A portable robot arm moves between workbenches. This part stays on the bench and brings the arm back to the same place.

- Datum: the axis and underside of the arm's round foot, 129 mm across.
- Foot screws: four M6 × 35 on a 110 mm circle at 45, 135, 225 and 315°. Their heads bear 25 mm above the datum.
- Foot locators: two 6 × 16 mm dowels at 58 mm radius, at 90 and 270°, standing 8 mm proud.
- A control box overhangs at 180°, 60 mm wide, out to 97 mm, and 5 mm above the datum.
- Bench: six M6 threads, evenly spaced on a 149 mm circle. The arm may face any way on them.
- The foot's middle is closed and needs no support.
- Crash moment: 166 N m.
- Room on the bench: 200 mm across. Need: 200 a year.

The part has to join two bolt circles and locate the foot, so a flat ring is enough. It is laser cut from 12 mm 6061 plate, then drilled, tapped and reamed.

The thickness comes from the foot screws: 35 − 25 leaves 10 mm in the thread, and they stop 2 mm short of the bench. In a crash each takes about 4 × 166 / (4 × 0.110) = 1.5 kN.

The dowel holes are reamed 8 mm deep and stay blind, so a dowel can't be driven through.

The bench holes start at 30°. Starting at 0° would put one under the control box; now the nearest M6 heads pass its sides by about 2 mm. They also clear the foot by 5 mm. The outside diameter of 166 mm leaves 5 mm of metal beyond the holes. An 80 mm bore saves about 160 g where nothing is carried.

The model, in CadQuery:

```python
"""Mounting plate."""

import math
import cadquery as cq

CLEAR = {2: 2.4, 2.5: 2.9, 3: 3.4, 4: 4.5, 6: 6.6}
JIG_POINT, REAM_STOCK = 118, 0.2
BOLT_R = 55
BOLT_ANGLES = (45, 135, 225, 315)
DOWEL_D, DOWEL_LENGTH, DOWEL_PROUD = 6, 16, 8
DOWEL_R, DOWEL_ANGLES = 58, (90, 270)  # the foot takes the first in a hole, the second in a slot
PLATE_D, PLATE_T, PLATE_BORE = 166, 12, 80
PLATE_HOLE_R, PLATE_HOLES, PLATE_FIRST = 74.5, 6, 30


def polar(r, angle):
    return r * math.cos(math.radians(angle)), r * math.sin(math.radians(angle))


def point_of(d, angle):
    return d / 2 / math.tan(math.radians(angle / 2))


def reamed_hole(d, depth):
    core = d - REAM_STOCK
    return (
        cq.Workplane("XZ")
        .polyline([
            (0, 0.5),
            (d / 2, 0.5),
            (d / 2, -depth),
            (core / 2, -depth),
            (0, -depth - point_of(core, JIG_POINT)),
        ])
        .close()
        .revolve(360, (0, 0), (0, 1))
    )


plate = (
    cq.Workplane("XY")
    .circle(PLATE_D / 2)
    .circle(PLATE_BORE / 2)
    .extrude(-PLATE_T)
    .faces(">Z")
    .workplane(origin=(0, 0, 0))
    .polarArray(PLATE_HOLE_R, PLATE_FIRST, 360, PLATE_HOLES)
    .hole(CLEAR[6])
    .pushPoints([polar(BOLT_R, a) for a in BOLT_ANGLES])
    .hole(6)
)

dowel_hole = reamed_hole(DOWEL_D, DOWEL_LENGTH - DOWEL_PROUD)
for angle in DOWEL_ANGLES:
    plate = plate.cut(dowel_hole.translate((*polar(DOWEL_R, angle), 0)))

result = plate
```
